On the robot's turret a cable conduit of 42 mm needs holding beside the casting, just after it leaves the turret wall. Design the bracket for its clamp.

Datum: the midpoint between two M8 threads in a flat, upright face of the casting. They lie one above the other, 56 mm apart. The face runs on for 32 mm to the side where the conduit passes, then curves away.

The clamp's foot is 24 mm along the conduit by 78 mm high. It must sit on an upright surface square to the casting's face, 149 mm to that side and looking outward. Its centre is 28 mm in front of the casting's face and 6 mm above the datum. Its two M6 screws are 62 mm apart, one above the other, and come from outside. The conduit's middle is 27 mm beyond the foot.

Allow 200 N in any direction as the conduit whips. Spray. 200 a year.

Two upright faces at right angles call for a plain angle: one leg on the casting, the other under the clamp. I fold it from 6 mm S235 plate, laser-cut, with a 9 mm inside radius.

The first leg is 165 mm long, the second 73, and both are 96 mm high, which covers the clamp's 78 mm foot. The outside of the bend has a radius of 15 mm. The foot starts 16 mm from the casting's face, so it just lies on the flat.

The worst pull is the one away from the casting. 200 N at the conduit's middle, 176 mm from the screws, is 35 N m. Across the two 9 mm holes 78 mm of plate is left, and the stress is 75 MPa, about a third of the yield point.

The clamp's M6 threads are tapped straight into the plate, so no nuts have to be held behind. It is powder-coated.

The part in CadQuery (millimetres):

```python
"""Turret bracket, drawn where it stands on the robot: the origin is on the turret's axis, at the foot of the base, and z is up.

The brief's datum is at (-150, -294, 458). The casting's face looks toward -x, and the conduit passes on the -y side.
"""

import cadquery as cq

BRACKET = 6
CLEARANCE = {3: 3.4, 5: 5.5, 6: 6.6, 8: 9, 10: 11, 12: 13.5, 16: 17.5}

EAR_OUTER = -406

SHELF_FRONT = -150
CONDUIT_Z = 464
TURRET_BRACKET = (SHELF_FRONT, -294, 458)
TURRET_BRACKET_SCREWS = [(0, v) for v in (-28, 28)]
CLAMP_HEIGHT = 54
CLAMP_SPOTS = [(0, v) for v in (-31, 31)]
FITTING_RISE = 64
TURRET_CLAMP = (-178, EAR_OUTER - FITTING_RISE + CLAMP_HEIGHT / 2, CONDUIT_Z)

# inside radius 1.5 thicknesses in plate
radius = 1.5 * BRACKET
x, y = SHELF_FRONT, TURRET_CLAMP[1]
z0, z1 = CONDUIT_Z - 52, CONDUIT_Z + 44
middle = (z0 + z1) / 2

bracket = (
    cq.Workplane("XY", origin=(0, 0, z0))
    .polyline([
        (x, -278),
        (x, y),
        (x - BRACKET / 2 - 70, y),
        (x - BRACKET / 2 - 70, y + BRACKET),
        (x - BRACKET, y + BRACKET),
        (x - BRACKET, -278),
    ])
    .close()
    .extrude(z1 - z0)
    .edges(cq.selectors.NearestToPointSelector((x - BRACKET, y + BRACKET, middle)))
    .fillet(radius)
    .edges(cq.selectors.NearestToPointSelector((x, y, middle)))
    .fillet(radius + BRACKET)
)

screw_holes = (
    cq.Workplane("YZ", origin=TURRET_BRACKET)
    .pushPoints(TURRET_BRACKET_SCREWS)
    .circle(CLEARANCE[8] / 2)
    .extrude(-BRACKET)
)

# tapped M6
clamp_holes = (
    cq.Workplane("XZ", origin=TURRET_CLAMP)
    .pushPoints(CLAMP_SPOTS)
    .circle(6 / 2)
    .extrude(-BRACKET)
)

result = bracket.cut(screw_holes).cut(clamp_holes)
```
